This bracket carries the air cylinder whose blade holds back the queue on our bottle conveyor. We build 300 a year.

Its arm has a flat top, 50 mm wide, slotted along the middle. Lengths run from the cylinder's rear end. M6 screws go into the slot at 22 and 82 mm. The cylinder is 98 mm long, 62 high and 25 thick, and lies level to the right of the slot, seen from behind, as close as you can. It is held through its flat side: M5 at 25 and 77 mm on its axis, M4 at 51 mm, 27.5 above and below. The axis must be adjustable from 48 to 62 mm above the arm.

The queue (12 kg, friction 0.3) leans on the blade with 35 N, up to 95 mm above the arm and 238 mm from the cylinder's rear end, square to the cylinder; a jam pushes 375 N along it, up to 12 mm to the right of its axis. Wiped wet.

A flat arm and an upright cylinder face ask for a plain angle: one fold in 3 mm 304, which stands the wiping. It is 98 mm long, like the cylinder.

The upright's outer face stands 13 mm from the slot's middle. That is about as close as it can come: sheet and 4 mm bend radius use up 7 mm, and the M6 head needs 5 of the 6 that stay flat. The foot's two 6.6 mm holes end less than 3 mm from the bend, so they are drilled after folding; cut before, they would be drawn out of round.

For the height I use three upright slots, two 5.5 mm wide and one of 4.5. They let the axis move from 48 to 62 mm. The middle slot serves both M4 screws and sets the upright's height, 97 mm.

The leaning bottles bend the upright over its foot and, as they touch the blade far ahead of it, twist it too. The M5 screws, 52 mm apart, take 35 · (238 − 25) / 52 = 143 N at the front and 108 N the other way at the rear. Even if the front half of the upright bore its share alone, with the axis at 62 mm, that makes (143 · 62 + 35 · 33) / (49 · 3² / 6) = 136 MPa; 304 yields at about 200 MPa, so it holds. A jam pushes along it, where it is far stiffer, but up to 14 + 12 = 26 mm to the side of the upright's middle, so it twists the upright the same way: 375 · 26 / 52 = 188 N more at each M5 screw. With the queue leaning too, the sum above would give 295 MPa, too much. But it leaves out the cylinder, whose stiff body is screwed flat to the upright and keeps its two halves from tilting apart. The twist then bends each half in an S, with a lever of 62 / 2 = 31 mm, and puts 35 · (238 − 51) / 52 + 188 = 314 N on it. Even where the slots leave only 41 mm of a half, that makes (314 · 31 + 35 · 95 / 2) / (41 · 3² / 6) = 185 MPa. It holds, with little to spare.

The part in FreeCAD (millimetres):

```python
"""Entry gate bracket."""

import math

import FreeCAD as App
import Part
from FreeCAD import Vector

GATE_L = 98
GATE_HOLES = (25, 77)
GATE_BRACKET_T, GATE_BRACKET_H, GATE_BRACKET_X, GATE_FOOT_HOLES = 3, 97, 13, (22, 82)
GATE_EDGE_HOLES = [(side * 27.5, sum(GATE_HOLES) / 2) for side in (-1, 1)]  # across and along the cylinder


def drill(shape, d, depth, *places):
    """Holes that go straight down from each place."""
    return shape.cut([Part.makeCylinder(d / 2, depth, Vector(*p), Vector(0, 0, -1)) for p in places])


def folded(side, foot, back, height, thickness, radius):
    """Section of a sheet that is folded one way; foot and back lie on its outside, radius is the inner one."""
    outer = radius + thickness
    cx, cz = back + side * outer, outer  # centre of the bend
    inside = back + side * thickness
    k = math.sqrt(0.5)

    def bend(r):
        return Part.Arc(
            Vector(cx, 0, cz - r),
            Vector(cx - side * r * k, 0, cz - r * k),
            Vector(cx - side * r, 0, cz),
        ).toShape()

    return Part.Face(Part.Wire([
        Part.makeLine(Vector(foot, 0, 0), Vector(cx, 0, 0)),
        bend(outer),
        Part.makeLine(Vector(back, 0, cz), Vector(back, 0, height)),
        Part.makeLine(Vector(back, 0, height), Vector(inside, 0, height)),
        Part.makeLine(Vector(inside, 0, height), Vector(inside, 0, cz)),
        bend(radius),
        Part.makeLine(Vector(cx, 0, thickness), Vector(foot, 0, thickness)),
        Part.makeLine(Vector(foot, 0, thickness), Vector(foot, 0, 0)),
    ]))


def slot(x, y, z, centres, width, depth):
    """Upright slot through the wall, centred on y and z, from x along depth."""
    r = width / 2
    z0, z1 = z - centres / 2, z + centres / 2
    profile = Part.Wire([
        Part.makeLine(Vector(x, y + r, z0), Vector(x, y + r, z1)),
        Part.Arc(Vector(x, y + r, z1), Vector(x, y, z1 + r), Vector(x, y - r, z1)).toShape(),
        Part.makeLine(Vector(x, y - r, z1), Vector(x, y - r, z0)),
        Part.Arc(Vector(x, y - r, z0), Vector(x, y, z0 - r), Vector(x, y + r, z0)).toShape(),
    ])
    return Part.Face(profile).extrude(Vector(depth, 0, 0))


side = -1

back = -side * GATE_BRACKET_X
section = folded(side, side * 14, back, GATE_BRACKET_H, GATE_BRACKET_T, GATE_BRACKET_T + 1)
bracket = section.extrude(Vector(0, GATE_L, 0))
bracket = drill(bracket, 6.6, GATE_BRACKET_T, *[(0, y, GATE_BRACKET_T) for y in GATE_FOOT_HOLES])
slots = [slot(back, y, 50, 56, 5.5, side * GATE_BRACKET_T) for y in GATE_HOLES]
slots.append(slot(back, GATE_EDGE_HOLES[0][1], 55, 70, 4.5, side * GATE_BRACKET_T))
bracket = bracket.cut(slots)

result = bracket
Part.show(result)
```
